A small toy motor turns at 3,500 rpm and stalls at 2.5 mN·m; this piece carries its torque from the shaft to the first gear. Taking the front of the motor's can as datum, the plain steel shaft is 2 mm in diameter and 8 mm long, and a boss 6.2 mm across ends at 1.6 mm. The mating acetal wheel has 40 teeth of module 0.5, 20 degrees, with a profile shift of -0.3; its axis is 12.5 mm away and its teeth lie from 4.2 to 6.7 mm. It is fitted at the works, where adhesive is allowed. Quantity: 20,000 a year.

The centre distance leaves ten teeth. At that count an unshifted tooth is badly undercut, so the pinion takes the +0.3 shift that matches its wheel. The root radius is then 2.03 mm, which leaves 1.0 mm of metal round the bore. Tips are cut back to 0.9 module above the shifted pitch line, because shifted teeth grow pointed.

A plastic pinion pressed on a 2 mm shaft could creep loose or split through so thin a wall. Free-cutting brass turns and hobs cleanly. The blank is turned and reamed in one chucking, then hobbed on its bore, so the teeth run true.

The bore is 2.03 mm, which leaves a thin film for retaining compound and puts no press force on the motor's bearings. A 0.2 mm countersink at the motor's end guides the shaft in.

At 4.5 mm long, the pinion overlaps the wheel's 2.5 mm face on both sides, so small errors in placing it do no harm.

CAD program (CadQuery, mm):

```python
"""Pinion. Z runs along the shaft, away from the motor; Z = 0 lies 5.4 mm ahead of the can's front, so the pinion stands 3.0 to 7.5 mm from the can."""

from math import acos, cos, degrees, pi, radians, sin, tan
import cadquery as cq

MODULE, PRESSURE_ANGLE, SHIFT, BACKLASH = 0.5, 20, 0.3, 0.1
MOTOR_TEETH = 10
PINION_LEAD_IN, PINION_TIP = 0.2, 0.9  # the tips are cut back to this many modules above the shifted pitch line
PINION_X = (-2.4, 2.1)
PINION_BORE = 2.03  # reamed, with room for retaining compound


def slope(angle):
    return tan(radians(angle))


def polar(radius, angle):
    return radius * cos(radians(angle)), radius * sin(radians(angle))


def teeth(plane, count, shift):
    """An involute gear's outline, with a tooth on +X."""
    pitch = MODULE * count / 2
    base, root = pitch * cos(radians(PRESSURE_ANGLE)), pitch + MODULE * (shift - 1.25)
    tip = pitch + MODULE * (shift + PINION_TIP)
    middle = (base + tip) / 2
    involute = lambda r: tan(acos(base / r)) - acos(base / r)
    thick = MODULE * (pi / 2 + 2 * shift * slope(PRESSURE_ANGLE)) - BACKLASH / 2
    half = lambda r: degrees(thick / (2 * pitch) + involute(pitch) - involute(r))
    outline = plane.moveTo(*polar(root, -half(base)))
    for k in range(count):
        turn = 360 * k / count
        outline = (
            outline.lineTo(*polar(base, turn - half(base)))
            .threePointArc(polar(middle, turn - half(middle)), polar(tip, turn - half(tip)))
            .lineTo(*polar(tip, turn + half(tip)))
            .threePointArc(polar(middle, turn + half(middle)), polar(base, turn + half(base)))
            .lineTo(*polar(root, turn + half(base)))
        )
        if k < count - 1:
            outline = outline.lineTo(*polar(root, turn + 360 / count - half(base)))
    return outline.close()


pinion = (
    teeth(cq.Workplane("XY", origin=(0, 0, PINION_X[0])), MOTOR_TEETH, SHIFT)
    .extrude(PINION_X[1] - PINION_X[0])
    .faces("<Z")
    .workplane(origin=(0, 0, PINION_X[0]))
    .cskHole(PINION_BORE, PINION_BORE + 2 * PINION_LEAD_IN, 90)
)

result = pinion
```
